Needed: 100,000 a year of the piece that stands between a toy's display and its main circuit board, backs the display's foam gasket and keeps the board steady. Take the middle of the gasket's face as datum, with z toward the board. The gasket is a frame of 35.8 by 23.1 mm with 5 mm corners. The board's underside lies at z = 2.6 and needs 1.5 mm of clear height for its components. Two posts of the head's shell, 3.1 mm in diameter, pass at x = 0, y = ±13.4 and take the board's screws; beside them the shell has ledges 8 mm wide at z = 0. The display's flex passes round one short side, 20.5 mm from the middle. The piece is trapped when the board is screwed down, and sees only the foam's push and the shocks of a 1 m fall.

Since the board's screws already clamp this spot, the carrier needs no fastening of its own. Two forks, 2.6 mm high, stand on the shell's ledges and reach up to the board. They embrace the posts with 0.15 mm of play and are open at their outer ends, where they are cut off 14.6 mm from the middle.

Between them a plate 1.0 mm thick, with the gasket's outline, backs the foam all round. It leaves 1.6 mm under the board for the components. It ends 17.9 mm from the middle, short of the flex.

Four pegs of 1.8 mm, at x = ±14.2 and y = ±9.4, support the board near its corners, where the two screws on the centre line cannot.

It is injection moulded in black PC-ABS and parted at the flat gasket face; forks and pegs all rise from one side, so the mould opens straight.

The part in FreeCAD (millimetres):

```python
"""Carrier. Its origin is the middle of the face that the display's gasket lies on; z points to the main board."""

import math

import FreeCAD as App
import Part
from FreeCAD import Vector

RUN = 0.15  # round what slides or turns
WINDOW_SEAT, BEZEL_T = -12.2, 1.2
BEZEL_Y = WINDOW_SEAT + BEZEL_T
VIEW_W = 33.8
VIEW_H = 21.1
VIEW_R = 4
BORDER = 1.0
DISPLAY_T = 1.5
DISPLAY_H = VIEW_H + 2 * BORDER
DISPLAY_R = VIEW_R + BORDER
LAND_H = 1.0
CUSHION_ROOM = 0.7
DISPLAY_Y = BEZEL_Y + LAND_H
CARRIER_Y = DISPLAY_Y + DISPLAY_T + CUSHION_ROOM
CARRIER_W, CARRIER_T = VIEW_W + 2 * BORDER, 1.0
POST_D = 3.1
POST_Z = 13.4
FORK_D = 5.6
FORK_END = 14.6
PEG_D, PEG_X, PEG_Z = 1.8, 14.2, 9.4  # steady the board
MAIN_Y = -5.2

height = MAIN_Y - CARRIER_Y

plate = Part.makeBox(CARRIER_W, DISPLAY_H, CARRIER_T, Vector(-CARRIER_W / 2, -DISPLAY_H / 2, 0))
corners = [e for e in plate.Edges if abs(e.BoundBox.ZLength - CARRIER_T) < 1e-3]
plate = plate.makeFillet(DISPLAY_R, corners)

# The fork is open at its end, where the post slides in
outer_r = FORK_D / 2
inner_r = POST_D / 2 + RUN
outer_x = math.sqrt(outer_r**2 - (FORK_END - POST_Z) ** 2)
inner_x = math.sqrt(inner_r**2 - (FORK_END - POST_Z) ** 2)
a = Vector(-outer_x, FORK_END, 0)
b = Vector(outer_x, FORK_END, 0)
c = Vector(inner_x, FORK_END, 0)
d = Vector(-inner_x, FORK_END, 0)
profile = Part.Wire([
    Part.Arc(a, Vector(0, POST_Z - outer_r, 0), b).toShape(),
    Part.LineSegment(b, c).toShape(),
    Part.Arc(c, Vector(0, POST_Z - inner_r, 0), d).toShape(),
    Part.LineSegment(d, a).toShape(),
])
fork = Part.Face(profile).extrude(Vector(0, 0, height))
forks = [fork, fork.rotated(Vector(0, 0, 0), Vector(0, 0, 1), 180)]

pegs = [
    Part.makeCylinder(PEG_D / 2, height, Vector(x, y, 0))
    for x in (-PEG_X, PEG_X)
    for y in (-PEG_Z, PEG_Z)
]

carrier = plate.multiFuse(forks + pegs).removeSplitter()

result = carrier
Part.show(result)
```
